The plastic side walls of a robot's cover need fixing points along the base plate: eight per robot, 2,400 a year.

Datum for each is an M6 thread in the top of the base plate. At plate level the wall's inner face is 22.4 mm outward from it, and the wall leans inward by 1.5°. The wall is 2.6 mm thick. An M5 screw comes through it from outside, 29.5 mm above the plate. The cover is taken off often, and nobody can reach behind the wall to hold a nut.

People kick these covers. One fixing point must stand 300 N, inward or outward at the M5 screw, without bending for good.

A small angle does this: S235 of 3.04 mm, laser-cut, with one bend. At 2,400 a year it needs no tool of its own.

The upright is bent to the wall's lean, 1.5° past square, so the wall lies flat on it and the screw doesn't distort the plastic. It carries a 6.4 mm hole, 29.5 mm up, for an M5 clinch nut. The nut is pressed in after zinc plating and stays put each time the cover comes off.

The kick sets the section. The bracket is 30 mm wide, and the lever from the screw down to the middle of the foot's sheet is 28 mm: 300 × 28 / (30 × 3.04² / 6) = 182 MPa, under the 235 MPa yield.

The foot has a 6.6 mm hole for the M6 screw and runs 11 mm past it. Its flat reaches nearly 16 mm toward the upright, so a 10 mm screw head seats clear of the bend.

CAD program (OpenSCAD, mm):

```openscad
// Shell bracket.

$fn = 96;
eps = 0.01;

CLEAR = 6.6;  // M6
SHEET = 3.04;
PLATE = 9.53;
WIDTH = 760;
GROUND = 25;
BASE_T = PLATE;
BASE_TOP = GROUND + BASE_T;
SHELL_T = 2.6;
DRAFT = 1.5;
BRACKET_X = 355;
BRACKET_Z = 64;
CLINCH_HOLE = 6.4;

x = WIDTH / 2 - SHELL_T / cos(DRAFT) - BRACKET_X;
high = BRACKET_Z - BASE_TOP + 11;
bend_r = 3.5;
depth = 30;

function arc(c, r, from, to, n = $fn / 4) =
    [for (i = [0:n]) let (a = from + (to - from) * i / n) c + r * [cos(a), sin(a)]];

// The section of a bent sheet: its outer face runs from start along the base to x, then up the drafted wall.
module bent(start, x, high, t, r) {
    c = [x - (r + t) * tan((90 + DRAFT) / 2), r + t];
    top = [x - high * tan(DRAFT), high];
    polygon(concat(
        [[start, 0]],
        arc(c, r + t, -90, DRAFT),
        [top, top - t * [cos(DRAFT), sin(DRAFT)]],
        arc(c, r, DRAFT, -90),
        [[start, t]]
    ));
}

// On the bracket's outer face, z pointing out.
module bracket_face() {
    z = BRACKET_Z - BASE_TOP;
    translate([WIDTH / 2 - BRACKET_X - z * tan(DRAFT), 0, z])
        rotate([0, 90 - DRAFT, 0])
            translate([0, 0, -SHELL_T])
                children();
}

difference() {
    rotate([90, 0, 0])
        linear_extrude(depth, center = true)
            bent(-11, x, high, SHEET, bend_r);

    translate([0, 0, -eps])
        cylinder(d = CLEAR, h = SHEET + 2 * eps);

    bracket_face()
        cylinder(d = CLINCH_HOLE, h = 4 * SHEET, center = true);
}
```
